End terminal of a power switch's flexible lead. Positions are from the mouth where the rope enters.

- Rope: bare stranded copper, 70 mm², 11 mm across, to be held permanently without heat.
- Busbar: flat, M10 bolt with a 20 mm washer. The bolt's centre is 44 mm from the mouth. The part must lie flat on the bar, with nothing standing below its contact face.
- Current: 393 A rms.
- A 41 mm ring spanner has to pass over it.
- The rope's insulation stops 1.5 mm before the mouth.
- Cabinet air: damp, -40 to 40 °C.
- Demand: 20,000 a year.

One piece of copper tube can be both socket and palm, with no joint between them. It starts 15 mm outside with a 1.8 mm wall: 75 mm², or 5.3 A/mm². The tube is cut to length, pressed flat at one end, pierced, and nickel-plated against damp.

The palm is two walls thick, 3.6 mm, and 22.5 mm wide over its round edges, which passes the spanner. The flat between them, 18.9 mm, carries all but the outer 0.5 mm of the 20 mm washer on each side. It is 24 mm long. The 10.5 mm hole sits 10 mm from the end, so the washer just reaches the edge.

The barrel, 16 mm long, is crimped to 17 x 9 mm on the rope, with a dent 9 mm wide and 1 mm deep. The palm is offset to be flush with the barrel's dented side, so nothing stands below the palm on the busbar.

The part in build123d (millimetres):

```python
"""Main lug. A flattened tube, as crimped on the rope. Palm and barrel are flush on the dented side, which lies on the busbar."""

from math import pi
from build123d import *

PLAY = 0.2
LUG_D = 15
LUG_WALL = 1.8
LUG_L = 54
PALM_L, PALM_R, LUG_HOLE, HOLE_FROM_END = 24, 1.5, 10.5, 10
BARREL_W, BARREL_H, BARREL_L, BARREL_BORE = 17, 9, 16, (13.8, 4.8)  # the strands lose 12% of their section
DENT_W, DENT_L, DENT_DEPTH = 9, 14, 1


def flat_width(d, wall):
    """Width of a tube that is pressed shut."""
    return pi * (d - wall) / 2 + wall


def slot_loft(rows):
    """A solid through round-ended sections: height, width, thickness and, if any, a shift along X and Y."""
    with BuildPart() as part:
        for z, width, thickness, *aside in rows:
            with BuildSketch(Plane((*(aside or (0, 0)), z), x_dir=(1, 0, 0))):
                SlotOverall(max(width, thickness + 0.02), thickness)
        loft(ruled=True)
    return part.part


width, shut, flush = flat_width(LUG_D, LUG_WALL), LUG_L - PALM_L, LUG_WALL - BARREL_H / 2
palm, rope = (width, 2 * LUG_WALL, 0, flush), (*BARREL_BORE, 0, DENT_DEPTH / 2)
with BuildPart() as lug:
    add(slot_loft([(0, BARREL_W, BARREL_H), (BARREL_L, BARREL_W, BARREL_H), (shut, *palm), (LUG_L, *palm)]))
    add(slot_loft([(0, *rope), (BARREL_L, *rope), (shut, width - 2 * LUG_WALL, 0.05, 0, flush)]), mode=Mode.SUBTRACT)
    with BuildSketch(Plane.XZ.offset(BARREL_H / 2 - DENT_DEPTH)):  # the crimping punch's dent
        RectangleRounded(DENT_W, 2 * DENT_L, 1)
    extrude(amount=DENT_DEPTH, taper=-30, mode=Mode.SUBTRACT)
    with BuildSketch(Plane.XZ) as outline:  # the end bulges as the tube is flattened
        Circle(LUG_L)
        Rectangle(width + PLAY, 3 * LUG_L, mode=Mode.INTERSECT)
        fillet(outline.vertices(), PALM_R)
    extrude(amount=LUG_D, both=True, mode=Mode.INTERSECT)
    with Locations(Plane((0, 0, LUG_L - HOLE_FROM_END), z_dir=(0, 1, 0))):
        Hole(LUG_HOLE / 2)

result = lug.part
```
